The middle section of a hobby servo's case, 50,000 a year, carries the motor, the potentiometer and both gear pins; x runs from the case's centre, z from its underside. Between seams at z 5.7 (outline 40.5 x 20.2 mm) and z 27 it holds a 17 mm motor at x 9.75 (front face z 24.6, 6 mm pilot, M1.6 holes at y ±5.5), and at x −10.15 a 12 x 4.5 mm potentiometer (front face z 25.6, 3 mm shaft upward) below a bearing of 6 mm bore, 2.5 mm wide, from z 28.6, loaded with 190 N; a 3 mm bush stands at x 1.15, z 25.5 to 27. The motor's 3.6 mm pinion reaches z 28.2 and meshes toward −x; above it a fixed 1.5 mm pin starts at z 29.7, inside a turning gear that is hollowed to 8 mm and rests at z 31.35. Over the bush a 14.5 mm wheel turns at z 27.05 to 28.05. Four 2 mm case screws run through at x ±17.7, y ±7.5; lid and bottom cover are rebated for lips 0.7 mm inside the outline, to z 28 and z 4.9. The potentiometer has a 1.4 mm lug 4.2 mm from its axis toward −x, and a 2 x 4.5 mm screw 8.2 mm from its axis toward +x keeps it in. A circuit board lies below, its top at z 3.95, and the lead's grommet sits in the −x end, in a notch 5.2 mm wide that reaches z 5.9.

So many seats in one part, at this volume, call for injection moulding. Glass-filled nylon (PA6-GF30) is stiff enough at 1.3 mm walls, with half a degree of draft.

A deck from z 25.6 to 26.8 separates motor and gears. The bearing sits on a hollow boss, 5.995 mm outside and about 3.2 inside, so the potentiometer's shaft passes through it. With 190 N at 1.25 mm above the step, bending is 238 N mm / 19.3 mm³ ≈ 12 MPa.

The pin must stand directly over the motor pinion, so a tower bridges it. The tower is 7.4 mm across at its foot, inside the gear's 8 mm hollow. Its 5 mm room is open toward −x for the mesh, and it closes at z 29.15 to hold 1.6 mm of the pin. A small raised pad on top carries the gear.

Six ribs grip the potentiometer 0.02 mm tight on the radius, which needs no close tolerance on the whole pocket.

CAD program (build123d, mm):

```python
"""Middle case."""

import math
from collections import namedtuple
from build123d import *

UP = (Align.CENTER, Align.CENTER, Align.MIN)
DOWN = (Align.CENTER, Align.CENTER, Align.MAX)
AX, SPAN_AB, SPAN_BC = -10.15, 11.3, 8.6
BX = AX + SPAN_AB
CX = BX + SPAN_BC
CASE_L, CASE_W, CORNER_R = 40.5, 20.2, 0.5
DRAFT = 0.5
LOWER_SEAM = 5.7
UPPER_SEAM = 27
SCREW_X = 17.7
SCREW_Y = 7.5
LIP_IN = 0.75
LIP_TOP = 28
RIM_IN = 1.7
DECK_Z = 26.8
WALL = 1.3
DECK_UNDER = 25.6
LIP_FOOT = 4.9
BUSH_BOSS_D = 5
COLUMN_R = 1.95
SCREW_HOLE = 2.3
PILOT_D = 1.6
TOWER_R, TOWER_NOSE_R, TOWER_FLAT, PINION_ROOM_R, PINION_ROOM_Z = 3.7, 2.2, 0.8, 2.5, 29.15
THRUST_D, THRUST_H = 3.6, 0.2  # the pad on the tower that carries the second gear
PLINTH_D, PLINTH_Z, STEP_D, GEAR1_ROOM_R = 11, LIP_TOP, 6.9, 7.6
POST_T, POST_Y, POST_X = 0.9, 6.9, (AX, 2.8)  # ribs that back the board
LEAD_IN, ROOT_R = 0.3, 0.4
Gear = namedtuple("Gear", "module teeth shift backlash z0 z1 topped", defaults=[0])
WHEEL_1 = Gear(0.25, 57, -0.5, 0.03, 27.05, 28.05)
PINION_2 = Gear(0.4, 16, 0, 0.055, 31.35, 36.05)
PRESS = 0.04
END_PLAY = 0.05
BREAK = 0.1
PIN_D, PIN_B_L, PIN_C_L = 1.5, 12, 7.8
BUSH_D, BUSH_L = 3, 1.5  # knurled outside
DECK_BUSH_Z = WHEEL_1.z0 - END_PLAY - BUSH_L
PIN_TOP = DECK_BUSH_Z + PIN_B_L
BEARING_BORE = 6
BEARING_W = 2.5
JOURNAL_D = BEARING_BORE - 0.005  # the bearing's inner ring slides on; moulded, with limits of 0 and -0.08
LOWER_BEARING_Z = 28.6
MOTOR_Z = 24.6
MOTOR_BOSS = 6
MOTOR_BOSS_H = 1.2
MOTOR_SCREW_Y = 5.5
MOTOR_SCREW_Z = DECK_Z - 0.2
POT_D = 12
POT_H = 4.5
POT_SHAFT = 3
POT_LUG_D = 1.4
POT_LUG_R = 4.2
POT_SCREW_R = 8.2
POT_PLAY, POT_WALL, POT_RIBS, POT_RIB_R = 0.15, 1, 6, 0.5  # ribs in a pocket of its full depth grip the can
POT_SCREW_L = 4.5
POT_Z = DECK_UNDER - POT_H
BOARD_T = 0.8
BOARD_Z = 3.15
BOARD_TOP, BOARD_PLAY = BOARD_Z + BOARD_T, 0.15  # the ribs end this play above the circuit board
CORE_D = 1.3
LEAD_Z = BOARD_TOP + CORE_D / 2
NOTCH = (5.2, 2.6)


def lean(height, angle=DRAFT):
    """How far a drafted wall moves in over a height."""
    return height * math.tan(math.radians(angle))


def case_plan(z, inset=0):
    """Length, width and corner radius of the case, which is widest at the lower seam."""
    off = lean(abs(z - LOWER_SEAM)) + inset
    return CASE_L - 2 * off, CASE_W - 2 * off, CORNER_R


def corner_pads(radius):
    """Four pads, round about the case screws and open to the corners."""
    reach = 3 * radius
    with BuildSketch(mode=Mode.PRIVATE) as pads:
        with GridLocations(2 * (SCREW_X + reach - radius), 2 * (SCREW_Y + reach - radius), 2, 2):
            RectangleRounded(2 * reach, 2 * reach, radius)
    return pads.sketch


def screw_places():
    return [(sx * SCREW_X, sy * SCREW_Y) for sx in (-1, 1) for sy in (-1, 1)]


def middle_case_room():
    """All that is hollow from below: the bay, the lower halves of the screw holes, the ways of both shafts."""
    waist = (LIP_FOOT + LIP_TOP) / 2
    with BuildPart() as room:
        for z, inset in ((LIP_FOOT, WALL - 2 * lean(LOWER_SEAM - LIP_FOOT)), (DECK_UNDER, WALL)):
            with BuildSketch(Plane.XY.offset(z)):
                RectangleRounded(*case_plan(z, inset))
                add(corner_pads(COLUMN_R + lean(z - LIP_FOOT)), mode=Mode.SUBTRACT)
                fillet(vertices(), ROOT_R + 0.1)
        loft(ruled=True)
        fillet(room.faces().sort_by(Axis.Z)[-1].edges(), ROOT_R)
        with Locations([(x, y, LIP_FOOT) for x, y in screw_places()]):
            Cone(SCREW_HOLE / 2, SCREW_HOLE / 2 - lean(waist - LIP_FOOT), waist - LIP_FOOT, align=UP)
        with Locations((CX, 0, DECK_UNDER)):
            Cone(PINION_ROOM_R + lean(PINION_ROOM_Z - DECK_UNDER), PINION_ROOM_R, PINION_ROOM_Z - DECK_UNDER, align=UP)
            Cylinder(MOTOR_BOSS / 2 + 0.025, MOTOR_Z + MOTOR_BOSS_H + BREAK - DECK_UNDER, align=UP)
        height = LOWER_BEARING_Z + BEARING_W - DECK_UNDER
        with Locations((BX, 0, DECK_BUSH_Z)):
            Cylinder(BUSH_BOSS_D / 2, DECK_UNDER - DECK_BUSH_Z, align=UP, mode=Mode.SUBTRACT)
        with Locations((AX, 0, DECK_UNDER)):
            Cone(POT_SHAFT / 2 + 0.1 + lean(height), POT_SHAFT / 2 + 0.1, height, align=UP)
            with Locations((-POT_LUG_R, 0)):
                Cylinder((POT_LUG_D - PRESS) / 2, 1.4, align=UP)
                Cone(POT_LUG_D / 2 + LEAD_IN, (POT_LUG_D - PRESS) / 2, LEAD_IN, align=UP)
        # Upper half of the grommet's notch
        with BuildSketch(Plane.YZ.offset(-CASE_L / 2)):
            with Locations((0, LEAD_Z)):
                RectangleRounded(*NOTCH, 0.6)
        extrude(amount=WALL + 0.2)
    return room.part


room, waist, tower_top = middle_case_room(), (LIP_FOOT + LIP_TOP) / 2, PINION_2.z0 - END_PLAY
with BuildPart() as case:
    for z in (LOWER_SEAM, UPPER_SEAM):
        with BuildSketch(Plane.XY.offset(z)):
            RectangleRounded(*case_plan(z))
    loft(ruled=True)
    # A tapered lip at each seam
    for seam, end, taper in ((LOWER_SEAM, LIP_FOOT, 0.05), (UPPER_SEAM, LIP_TOP, 0.15)):
        for z, inset in ((seam, LIP_IN), (end, LIP_IN + taper)):
            with BuildSketch(Plane.XY.offset(z)):
                RectangleRounded(*case_plan(seam, inset))
        loft(ruled=True)
    # Gear deck, sunk inside the rim
    with BuildSketch(Plane.XY.offset(DECK_Z)):
        RectangleRounded(*case_plan(UPPER_SEAM, RIM_IN))
        add(corner_pads(COLUMN_R), mode=Mode.SUBTRACT)
    extrude(amount=LIP_TOP - DECK_Z, mode=Mode.SUBTRACT)
    # Plinth and hollow boss for the lower bearing
    with BuildSketch(Plane.XY.offset(DECK_Z)):
        with Locations((AX, 0)):
            Circle(PLINTH_D / 2)
        with Locations((BX, 0)):
            Circle(GEAR1_ROOM_R, mode=Mode.SUBTRACT)
    extrude(amount=PLINTH_Z - DECK_Z)
    with Locations((AX, 0, PLINTH_Z)):
        Cylinder(STEP_D / 2, LOWER_BEARING_Z - PLINTH_Z, align=UP)
        Cylinder(JOURNAL_D / 2, LOWER_BEARING_Z + BEARING_W - PLINTH_Z, align=UP)
    chamfer(case.edges().sort_by(Axis.Z)[-1], LEAD_IN)
    # Tower that bridges the motor pinion and carries the far pin
    for z in (DECK_Z, tower_top - THRUST_H):
        with BuildSketch(Plane.XY.offset(z)):
            off = lean(z - DECK_Z)
            with Locations((CX, 0)):
                Circle(TOWER_R - off)
                with Locations((off - TOWER_FLAT, 0)):
                    Rectangle(2 * TOWER_R, 3 * TOWER_R, align=(Align.MAX, Align.CENTER), mode=Mode.SUBTRACT)
                Circle(TOWER_NOSE_R - off)
    loft(ruled=True)
    add(room, mode=Mode.SUBTRACT)
    with Locations((CX, 0, tower_top)):
        Cylinder(THRUST_D / 2, THRUST_H, align=DOWN)
        Cylinder(PIN_D / 2, tower_top - PIN_TOP + PIN_C_L, align=DOWN, mode=Mode.SUBTRACT)
        Cone(PIN_D / 2, PIN_D / 2 + LEAD_IN, LEAD_IN, align=DOWN, mode=Mode.SUBTRACT)
    with Locations([(x, y, waist) for x, y in screw_places()]):
        Cone(SCREW_HOLE / 2 - lean(waist - LIP_FOOT), SCREW_HOLE / 2, LIP_TOP - waist, align=UP, mode=Mode.SUBTRACT)
    # Seat of the motor with its pilot and two screws
    with BuildSketch(Plane.XY.offset(MOTOR_Z)):
        with Locations((CX, 0)):
            Circle(MOTOR_BOSS / 2 + WALL)
            SlotCenterToCenter(2 * MOTOR_SCREW_Y, 3.8, rotation=90)
            Circle(MOTOR_BOSS / 2 + 0.025, mode=Mode.SUBTRACT)
        with Locations((BX, 0)):
            Circle(BUSH_BOSS_D / 2)
    extrude(amount=DECK_UNDER - MOTOR_Z)
    with Locations((CX, 0, MOTOR_Z)):
        Cone(MOTOR_BOSS / 2 + LEAD_IN, MOTOR_BOSS / 2, LEAD_IN, align=UP, mode=Mode.SUBTRACT)
    with Locations([(CX, side * MOTOR_SCREW_Y, DECK_Z) for side in (-1, 1)]):
        CounterBoreHole(0.9, 1.7, DECK_Z - MOTOR_SCREW_Z, DECK_Z - MOTOR_Z)
    # Pocket of the potentiometer with its gripping ribs, and the boss for its screw
    pocket_r, rib_h = POT_D / 2 + POT_PLAY, POT_H - 2 * POT_RIB_R
    with Locations((AX, 0, DECK_UNDER)):
        Cone(pocket_r + POT_WALL, pocket_r + POT_WALL + lean(POT_H), POT_H, align=DOWN)
        with Locations((POT_SCREW_R, 0)):
            Cone(2, 2 + lean(POT_H), POT_H, align=DOWN)
        Cone(pocket_r + lean(POT_H), pocket_r, POT_H, align=DOWN, mode=Mode.SUBTRACT)
        with PolarLocations((POT_D - PRESS) / 2 + POT_RIB_R, POT_RIBS, 180 / POT_RIBS):
            Cylinder(POT_RIB_R, rib_h, align=DOWN)
            with Locations((0, 0, -rib_h)):
                Cone(POT_RIB_R - LEAD_IN, POT_RIB_R, 2 * LEAD_IN, align=DOWN)
    with Locations((AX + POT_SCREW_R, 0, POT_Z)):
        Cone(PILOT_D / 2, PILOT_D / 2 - lean(POT_H), POT_SCREW_L + 0.55, align=UP, mode=Mode.SUBTRACT)
    # Socket for the centre pin's bush
    with Locations((BX, 0, DECK_Z)):
        Cylinder(BUSH_D / 2, DECK_Z - DECK_BUSH_Z, align=DOWN, mode=Mode.SUBTRACT)
        Cone(BUSH_D / 2, BUSH_D / 2 + LEAD_IN, LEAD_IN, align=DOWN, mode=Mode.SUBTRACT)
    # Four ribs that stiffen the sides and back the board
    for x in POST_X:
        for side in (-1, 1):
            for z in (BOARD_TOP + BOARD_PLAY, DECK_UNDER):
                with BuildSketch(Plane.XY.offset(z)):
                    off = lean(z - BOARD_TOP)
                    back = CASE_W / 2 - WALL - 0.1
                    with Locations((x, side * (POST_Y - off + back) / 2)):
                        Rectangle(POST_T + 2 * off, back - POST_Y + off)
            loft(ruled=True)
            for z in (LIP_FOOT, DECK_UNDER):
                with BuildSketch(Plane.XY.offset(z)):
                    with Locations((x, side * (CASE_W / 2 - WALL))):
                        Rectangle(POST_T + 2 * lean(z - BOARD_TOP), 0.6)
            loft(ruled=True)

result = case.part
```
